Job: the last gear of a robot's wheel drive. It turns the axle at 100 rpm with 0.11 N m, and with 0.22 N m for short pushes over door strips.

- Driver: an acetal pinion with 12 teeth, module 0.5, pressure angle 20°, profile shift +0.3. The shafts are 15 mm apart; the reduction is 4:1.
- Axle: steel, 4.5 mm across at the seat, with a rolled knurl 3.2 mm long. The gear must neither slip nor need a key.
- Axial room, measured from the outer face of the neighbouring wheel: the pinion's teeth run from 0 to 4.3 mm, and a fixed boss starts at 4.5 mm.
- Radial room: 13 mm round the axle.

The housing is closed and greased. We need 120,000 a year.

The ratio asks for 48 teeth, and a shift of −0.3 balances the pinion's +0.3. The tip diameter is then 24.7 mm, inside the 26 mm of room.

At the short peak the teeth carry 220 / 12 = 18.3 N. With a 3.5 mm face and a form factor of 0.3 that is 18.3 / (3.5 × 0.5 × 0.3) = 35 MPa, so I use most of the axial room. That sum leaves out the notch at the teeth's roots. Sharp corners would about double the stress there; a radius of 0.15 mm keeps the rise to about 50%. Part of that is made up for, as the sum lays the whole load on the tip of one tooth, where two share it. PA6 suits both jobs: it wears less against an acetal pinion than acetal would, and it is tough enough to be pressed over a knurl. But it takes up water from the air, and grows by about 0.6% between the mould and a normal room. That is 0.07 mm at the pitch radius, and would use up nearly all of the 0.074 mm by which the pinion's tips clear the gear's roots. So the drawn sizes are those of the conditioned gear, and the mould is cut 0.6% smaller than for a gear that stays dry.

The bore is 4.41 mm for the 4.5 mm seat, and the knurl bites into it. A hub of 8.4 mm leaves 2 mm of wall to take the hoop stress.

Both faces are cored down to a 1.5 mm web, with a 1.4 mm rim under the teeth. Such even sections shrink evenly, which keeps the moulded teeth round.

The model, in build123d:

```python
"""Axle gear, in the sizes that it has once it is conditioned. z = 0 is its inner face, 0.8 mm out from the neighbouring wheel's outer face."""

import math
from functools import cache
from build123d import *

DRAFT = 0.6
MODULE, PINION, WHEEL_TEETH, SHIFT, BACKLASH = 0.5, 12, 48, 0.3, 0.08
TOOTH_ROOT_R = 0.15  # eases the notch at the teeth's roots, and stays clear of the pinion's tips
GEAR_W = 3.2
GEAR_L = 7.5
AXLE_SEAT_D = 4.5


def polar(r, angle, centre=(0, 0)):
    return centre[0] + r * math.cos(math.radians(angle)), centre[1] + r * math.sin(math.radians(angle))


def discs(d, places=((0, 0),)):
    with BuildSketch() as sketch, Locations(*places):
        Circle(d / 2)
    return sketch.sketch


def prism(sketch, z0, z1, draft=DRAFT, on=Plane.XY):
    """The sketch at z0, extruded to z1; it narrows on the way by the draft."""
    solids = extrude(sketch.faces(), amount=abs(z1 - z0), dir=(0, 0, 1), taper=draft, mode=Mode.PRIVATE).solids()
    return [(s if z1 > z0 else s.mirror(Plane.XY)).moved(on.location * Pos(0, 0, z0)) for s in solids]


def pad(sketch, z0, z1, draft=DRAFT, on=Plane.XY):
    add(prism(sketch, z0, z1, draft, on))


def pocket(sketch, z0, z1, draft=DRAFT, on=Plane.XY):
    add(prism(sketch, z0, z1, draft, on), mode=Mode.SUBTRACT)


@cache
def gear(module, teeth, shift):
    """Involute teeth of 20 degrees. A pinion has a tooth on the x axis, a wheel a gap."""
    pitch, alpha = module * teeth / 2, math.radians(20)
    base, tip, root = pitch * math.cos(alpha), pitch + module * (1 + shift), pitch - module * (1.25 - shift)
    involute = lambda a: math.tan(a) - a
    thick = module * (math.pi / 2 + 2 * shift * math.tan(alpha)) - BACKLASH / 2
    half = lambda r: math.degrees(thick / 2 / pitch + involute(alpha) - involute(math.acos(min(base / r, 1))))
    foot = max(root, base)
    radii, step = (foot, (foot + tip) / 2, tip), 360 / teeth
    with BuildLine() as tooth:
        for side in (-1, 1):
            ThreePointArc(*[polar(r, side * half(r)) for r in radii])
            if foot > root + 0.1:
                Line(polar(root, side * half(foot)), polar(foot, side * half(foot)))
        low = root if foot > root + 0.1 else foot
        Line(polar(tip, -half(tip)), polar(tip, half(tip)))
        Line(polar(low, half(foot)), polar(low, step - half(foot)))
    first = 0 if teeth == PINION else step / 2
    return Sketch([Face(Wire([edge.rotate(Axis.Z, first + k * step) for k in range(teeth) for edge in tooth.edges()]))])


def webbed(module, teeth, hub, z0, z1):
    """A gear wheel, cored on both faces down to a web."""
    rim = module * (teeth - 2.5 - 2 * SHIFT) - 2.8
    plan = gear(module, teeth, -SHIFT).face()
    roots = [v for v in plan.vertices() if math.hypot(v.X, v.Y) < module * teeth / 2]
    pad(plan.fillet_2d(TOOTH_ROOT_R, roots), z0, z1, 0)
    recess = discs(rim) - discs(hub)
    pocket(recess, z0, (z0 + z1) / 2 - 0.75, 0)
    pocket(recess, z1, (z0 + z1) / 2 + 0.75, 0)


with BuildPart() as wheel:
    webbed(MODULE, WHEEL_TEETH, 8.4, 0, GEAR_W + 0.3)
    pocket(discs(AXLE_SEAT_D - 0.09), 0, GEAR_L, 0)

result = wheel.part
```
